- Folding arm of a small quadcopter, holding a motor, its bevel drive and the upper rotor bearing. A cover closes it from below.
- Datum: rotor axis u = v = 0, underside z = 0; u runs outward, v toward the side that folds against the body. Sizes in mm.
- Body: an upright post at u = -71.5, v = 3, 3.8 to 4.0 across, with faces at z = 2.7 and 11.1. A spring nose with 35° flanks meets the root at radius 5.4, at 210° open and 94° folded from +u. The leads leave there. When open, the root's -v side rests on a stop of the body, with up to 50 N.
- Motor: 7 x 16.6, along the arm at z = 5.6, front face at u = -9.2. It sheds about 1 W.
- Bevel drive: a wheel 14.1 across on the rotor axis, its rim at z = 6.7 to 8.8, over a pinion 4.5 across on the motor's axis.
- Bush: 3 x 2, at z = 10.1 to 12.1. The rotor turns above z = 13.3.
- Cover: screws at u = -30.5 and -50, v = 0, and at u = -7.6, v = ±4.4; dowels at u = 8.6, v = ±3.7. Six slots in it, from u = -27 to -10, let the motor's cooling air out.
- Blade guard: 2.6 pegs at u = 8.4, v = ±4.5; outward opening 5 x 1.6 from z = 2.2.
- 200,000 a year.

Everything inside drops in from below, so the arm is a channel open downward, 11.5 mm wide and 12 deep, moulded in ABS with 1 mm walls. It widens to a pod, 13 mm high, under the rotor.

The motor is pushed up between the cheeks of two cross ribs, bored 6.96 mm for the 7 mm can. Two more ribs locate its ends with 0.05 mm of play. The bush presses into a 2.96 mm bore on the rotor axis. Six slots in the crown let the rotor's downwash cool the can.

The root is a hollow barrel whose tapered bore follows the post. Two upright grooves, 0.8 mm deep to their apex and 116° apart, take the spring's nose. A rib from the barrel to the slanted face takes the push of the body's stop. A notch from below lets the leads out.

Only the guard's opening faces sideways, so the mould needs one slide.

The part in CadQuery (millimetres):

```python
"""Left front arm."""

import math
import cadquery as cq

WALL = 1.0
RIB = 0.9
DRAFT, RIB_DRAFT = 1.0, 0.6
PILOT = 1.4
BOSS_D = 3.5
ARM_LENGTH, ROOT_TOP, CREASE, STEP, SCREWS = 71.5, 11, (16, 10.5), 14.5, (-30.5, -50)
PIVOT_OFFSET = 3
ARM_SWEEP = 30
FOLD = 116
ARM_HALF, ARM_TOP, ARM_EDGE, FLARE_U, ROOT_FLOOR, ROOT_TAPER = 5.75, 12, 1.5, -14.5, 2.8, 10
ARM_ROOF = [(3.6, 11.8, 6), (5.1, 11.1, 3), (11, 5.7)]  # half the crown: across, high, radius
BARREL_R, BARREL_WALL, POST_D, TUBE_D, PIVOT_PLAY = 5.4, 1.4, 3.8, 5.8, 0.2
GROOVE_DEPTH, GROOVE_FLANK, WIRE_NOTCH = 0.8, 35, 151  # detent grooves, to their flanks' apex; the wire notch's angle round the barrel
POD_R, POD_TOP, POD_EDGE = 9.2, 13, 3
TIP_U, LEDGE_Z, LUG_AT, LUG_D, LUG_TOP = 11.3, 6.2, (8.4, 4.5), 2.6, 10
CATCH_HALF, CATCH_Z = 2.5, (2.2, 3.8)  # the window that a blade guard catches in
VENTS, VENT_V, VENT_W = ((-25.8, -21.4), (-19.8, -15.4), (-13.8, -10.6)), 2, 1.4
COVER_T = 1.15
COVER_CUP = 2.6
POD_SCREWS, LONG_SCREW_L, POD_BOSS, POD_SEAT_Z = [(-7.6, -4.4), (-7.6, 4.4)], 8, 3.3, 5
DOWELS = [(8.6, -3.7), (8.6, 3.7)]
DOWEL_D = 1.5
DOWEL_L = 2.4
MOTOR_D = 7
MOTOR_L = 16.6
MOTOR_U = -9.2
MOTOR_Z = 5.6
SADDLES = (-20.6, -14.6)
SADDLE_Z = 4
MOTOR_PLAY = 0.05
BUSH_BORE = 1.5
BUSH_D = 3
BUSH_L = 2
BUSH_Z = (1.4, 10.1)
BUSH_BOSS = 4.8
PRESS = 0.04
CAP_PILOT = 1.1
STOP_RIB = 0.66
SPRING_Z = 6.1
NOSE_R = 0.8


def tan(degrees):
    return math.tan(math.radians(degrees))


def polar(r, degrees, at=(0, 0)):
    return at[0] + r * math.cos(math.radians(degrees)), at[1] + r * math.sin(math.radians(degrees))


def outline(corners, inset=0.0, z=0.0):
    """A closed outline through corners (x, y) or (x, y, radius), set in by inset."""
    if sum(a[0] * b[1] - a[1] * b[0] for a, b in zip(corners, corners[1:] + corners[:1])) < 0:
        corners = corners[::-1]
    points, bends = [cq.Vector(c[0], c[1], z) for c in corners], []
    for k, corner in enumerate(corners):
        a = (points[k] - points[k - 1]).normalized()
        b = (points[(k + 1) % len(points)] - points[k]).normalized()
        turn = math.atan2(a.cross(b).z, a.dot(b))
        tip = points[k] + cq.Vector(-a.y - b.y, a.x + b.x, 0) * (inset / (1 + a.dot(b)))
        reach = max(corner[2] - inset * math.copysign(1, turn), 0.15) * math.tan(abs(turn) / 2) if len(corner) > 2 else 0
        bends.append((tip - a * reach, a, tip + b * reach, reach))
    edges = []
    for (start, way, end, reach), following in zip(bends, bends[1:] + bends[:1]):
        if reach:
            edges.append(cq.Edge.makeTangentArc(start, way, end))
        edges.append(cq.Edge.makeLine(end, following[0]))
    return cq.Wire.assembleEdges(edges)


def prism(corners, z0, z1, draft=0.0, inset=0.0):
    """An outline from z0 to z1; with draft it narrows toward z1."""
    base = outline(corners, inset, z0)
    if not draft:
        return cq.Solid.extrudeLinear(base, [], cq.Vector(0, 0, z1 - z0))
    return cq.Solid.makeLoft([base, outline(corners, inset + (z1 - z0) * tan(draft), z1)], True)


def along_x(corners, x0=-200, x1=200, inset=0.0):
    """A (y, z) outline drawn along X."""
    return prism(corners, x0, x1, inset=inset).moved(cq.Location(cq.Plane.named("YZ")))


def along_y(corners, y0=-200, y1=200):
    """An (x, z) outline drawn along Y."""
    return prism(corners, -y1, -y0).moved(cq.Location(cq.Plane.named("XZ")))


def rect(x0, x1, y0, y1, r=0.0):
    return [(x, y, r) if r else (x, y) for x, y in ((x0, y0), (x1, y0), (x1, y1), (x0, y1))]


def strip(a, b, width):
    """The outline of a bar from a to b."""
    side = cq.Vector(a[1] - b[1], b[0] - a[0], 0).normalized() * (width / 2)
    return [(p[0] + s * side.x, p[1] + s * side.y) for p, s in ((a, -1), (b, -1), (b, 1), (a, 1))]


def peg(at, d, z0, z1, draft=0.0):
    """A round post, d across at z0; with draft it narrows toward z1."""
    base, up, high = cq.Vector(at[0], at[1], z0), cq.Vector(0, 0, 1), z1 - z0
    if draft:
        return cq.Solid.makeCone(d / 2, d / 2 - high * tan(draft), high, base, up)
    return cq.Solid.makeCylinder(d / 2, high, base, up)


def turned(profile, at=(0, 0)):
    """An (r, z) outline turned about an upright axis."""
    wire = outline(profile).moved(cq.Location(cq.Plane.named("XZ")))
    solid = cq.Solid.revolve(wire, [], 360.0, cq.Vector(0, 0, 0), cq.Vector(0, 0, 1))
    return solid.moved(cq.Location(cq.Vector(at[0], at[1], 0)))


def bore(at, d, mouth, floor, lead=0.25, draft=0.0):
    """A hole from mouth to floor, with a lead-in."""
    way = math.copysign(1, floor - mouth)
    return turned([(0, mouth - way * 0.05), (d / 2 + lead + 0.05, mouth - way * 0.05), (d / 2, mouth + way * lead), (d / 2 - abs(floor - mouth) * tan(draft), floor), (0, floor)], at)


def pilot(at, mouth, floor):
    """The cored hole that a screw forms its thread in."""
    return bore(at, PILOT, mouth, floor, draft=RIB_DRAFT)


def group(solids):
    """Several solids on one workplane."""
    return cq.Workplane().newObject(solids)


HINGE = (-ARM_LENGTH, PIVOT_OFFSET)


def root_face(part):
    """A point that part of the way along the slanted face of the arm's root."""
    a, b = (-ARM_LENGTH + ROOT_TAPER, -ARM_HALF), (-ARM_LENGTH - 1, PIVOT_OFFSET - BARREL_R + 0.35)
    return b[0] + (a[0] - b[0]) * part, b[1] + (a[1] - b[1]) * part


BEAM_PLAN = [
    (-ARM_LENGTH + ROOT_TAPER, -ARM_HALF, 2),
    (FLARE_U, -ARM_HALF, 16),
    (-2.5, -8.7),
    (1, -6),
    (1, 6),
    (-2.5, 8.7),
    (FLARE_U, ARM_HALF, 16),
    (-ARM_LENGTH - 1, ARM_HALF),
    (-ARM_LENGTH - 1, PIVOT_OFFSET - BARREL_R + 0.35),
]
TIP_PLAN = [(0, -8.1), (4.2, -8.1), (TIP_U, -4.6, 4), (TIP_U, 4.6, 4), (4.2, 8.1), (0, 8.1)]


def on_crown(edge):
    """Whether an edge runs along the beam between its crown and a side."""
    middle = edge.positionAt(0.5)
    return (
        min(v.Z for v in edge.Vertices()) > LEDGE_Z
        and abs(middle.y) > ARM_HALF - 0.3
        and middle.x < -3
        and abs(edge.tangentAt(0.5).x) > 0.8
    )


def arm_body(inset):
    """The arm's outside, open downward, or a surface inset inside it."""
    under, lean = -1 - inset, tan(DRAFT)
    roof = along_x([(11, -9), *ARM_ROOF[::-1], (0, ARM_TOP, 20), *[(-c[0], *c[1:]) for c in ARM_ROOF], (-11, -9)], inset=inset)
    inner, outer = (-ARM_LENGTH + u for u in CREASE)
    step = [(-90, -12), (outer - (inner - outer) / 2, -12), ((inner + outer) / 2 + 1.2, 0, 20), (inner + (inner - outer) / 2, 12), (-90, 12)]
    beam = cq.Workplane(obj=prism(BEAM_PLAN, under, 14, DRAFT, inset + under * lean)).intersect(roof)
    if not inset:  # the crown blends into the sides
        beam = beam.edges().filter(on_crown).fillet(ARM_EDGE)
    beam = beam.cut(prism(step, ROOT_TOP - inset, 16, -12, -inset))
    r = POD_R - inset
    pod = turned([(0, under - 0.5), (r - (under - 0.5) * lean, under - 0.5), (r - (POD_TOP - inset) * lean, POD_TOP - inset, POD_EDGE - inset), (0, POD_TOP - inset)])
    tip = prism(TIP_PLAN, under - 0.2, LEDGE_Z - inset, DRAFT, inset + (under - 0.2) * lean)
    barrel = peg(HINGE, 2 * (BARREL_R - inset * BARREL_WALL / WALL + (ROOT_FLOOR + 3) * lean), under, ROOT_TOP - inset, DRAFT)
    return beam.val().fuse(pod, tip, barrel)


def arm_trim():
    """All that lies under the arm's rim, and the notch where its wires leave."""
    step = -ARM_LENGTH + STEP
    notch = prism(strip(HINGE, polar(20, WIRE_NOTCH, HINGE), 3.6), 0, ROOT_FLOOR + 1.8, 2)
    notch = notch.cut(peg(HINGE, TUBE_D + 1, -1, 10))
    return along_y([(-120, -40), (-120, ROOT_FLOOR), (step - 3.5, ROOT_FLOOR), (step, 0), (60, 0), (60, -40)]).fuse(notch)


def catch_window():
    return prism(rect(TIP_U - 1.4, 40, -CATCH_HALF, CATCH_HALF), *CATCH_Z)


def motor_seat():
    return cq.Solid.makeCylinder((MOTOR_D - PRESS) / 2, MOTOR_L, cq.Vector(MOTOR_U - MOTOR_L, 0, MOTOR_Z), cq.Vector(1, 0, 0))


def motor_way():
    """The motor is pushed up between the saddles' cheeks."""
    half = (MOTOR_D - PRESS) / 2
    return along_x([(-half - 0.4, SADDLE_Z - 0.1), (half + 0.4, SADDLE_Z - 0.1), (half, SADDLE_Z + 0.5), (half, MOTOR_Z), (-half, MOTOR_Z), (-half, SADDLE_Z + 0.5)], MOTOR_U - MOTOR_L, MOTOR_U)


def cross_rib(u, z0, z1, half=9, thick=RIB):
    """A rib across the arm with its free edge at z0."""
    return prism(rect(u - thick / 2, u + thick / 2, -half, half), z0, z1, -RIB_DRAFT)


def arm_piece():
    top = POD_TOP + 1
    inside = [cross_rib(u, SADDLE_Z, top).cut(motor_seat(), motor_way()) for u in SADDLES]
    inside += [cross_rib(MOTOR_U + RIB / 2 + MOTOR_PLAY, MOTOR_Z + 2.6, top, 4), cross_rib(MOTOR_U - MOTOR_L - RIB / 2 - MOTOR_PLAY, MOTOR_Z + 1.6, top)]
    inside += [cross_rib(u, 7, top) for u in ((SCREWS[0] + SCREWS[1]) / 2, SCREWS[1])]
    inside += [peg((u, 0), BOSS_D, COVER_CUP, top, -RIB_DRAFT) for u in SCREWS]
    inside += [peg((0, 0), BUSH_BOSS, BUSH_Z[1] + 0.2, top), peg(HINGE, TUBE_D, ROOT_FLOOR, top, -RIB_DRAFT)]
    inside += [prism(strip(polar(POD_R - 1.8, a), polar(POD_R + 1, a), RIB), COVER_T, top, -RIB_DRAFT) for a in (-75, 75)]
    inside += [peg((u, v), POD_BOSS, COVER_T, top, -RIB_DRAFT).fuse(prism(strip((u, v), (TIP_U, v), 2.2), COVER_T, top, -RIB_DRAFT)) for u, v in DOWELS]
    inside += [peg((u, v), POD_BOSS - 0.3, POD_SEAT_Z, top, -RIB_DRAFT).fuse(prism(strip((u, v), (u, 2 * v), 2.2), POD_SEAT_Z, top, -RIB_DRAFT)) for u, v in POD_SCREWS]
    inside.append(prism(strip(HINGE, root_face(STOP_RIB), BARREL_WALL), ROOT_FLOOR + 0.2, top, -RIB_DRAFT))  # takes the stop's push
    inside.append(prism(strip(HINGE, polar(7, 22, HINGE), BARREL_WALL), ROOT_FLOOR + 2.2, top, -RIB_DRAFT))  # and passes it to the far wall, over the leads
    within = arm_body(WALL / 2)
    inside = [s for feature in inside for s in feature.intersect(within).clean().Solids()]
    mouth = (GROOVE_DEPTH + 1) / tan(GROOVE_FLANK)
    groove = prism([(BARREL_R - GROOVE_DEPTH, 0, NOSE_R - 0.1), (BARREL_R + 1, -mouth), (BARREL_R + 1, mouth)], 0, 14, -RIB_DRAFT, SPRING_Z * tan(RIB_DRAFT))
    grooves = [groove.moved(cq.Location(cq.Vector(*HINGE, 0), cq.Vector(0, 0, 1), 180 + ARM_SWEEP - turn)) for turn in (0, FOLD)]
    return (
        cq.Workplane(obj=arm_body(0))
        .union(group([peg((LUG_AT[0], v * LUG_AT[1]), LUG_D, LEDGE_Z - 0.3, LUG_TOP, 2) for v in (-1, 1)]))
        .cut(group([arm_body(WALL)]))
        .union(group(inside))
        .cut(group([arm_trim(), catch_window(), *grooves]))
        .cut(group([prism(rect(*ends, v - VENT_W / 2, v + VENT_W / 2, VENT_W / 2 - 0.05), ARM_TOP - 1.6, top) for ends in VENTS for v in (-VENT_V, VENT_V)]))
        .cut(group([bore((0, 0), BUSH_D - PRESS, BUSH_Z[1] + 0.2, BUSH_Z[1] + BUSH_L, 0.2), peg((0, 0), BUSH_BORE + 0.5, BUSH_Z[1], top)]))
        .cut(group([pilot((u, 0), COVER_CUP, COVER_CUP + 7.5) for u in SCREWS]))
        .cut(group([bore(at, CAP_PILOT, POD_SEAT_Z, LONG_SCREW_L + 1, 0.1) for at in POD_SCREWS]))
        .cut(group([bore(at, DOWEL_D, COVER_T, COVER_T + DOWEL_L + 0.5) for at in DOWELS]))
        .cut(bore(HINGE, POST_D + PIVOT_PLAY + 0.16, ROOT_TOP, 0, 0.3, RIB_DRAFT))
    )


result = arm_piece()
```
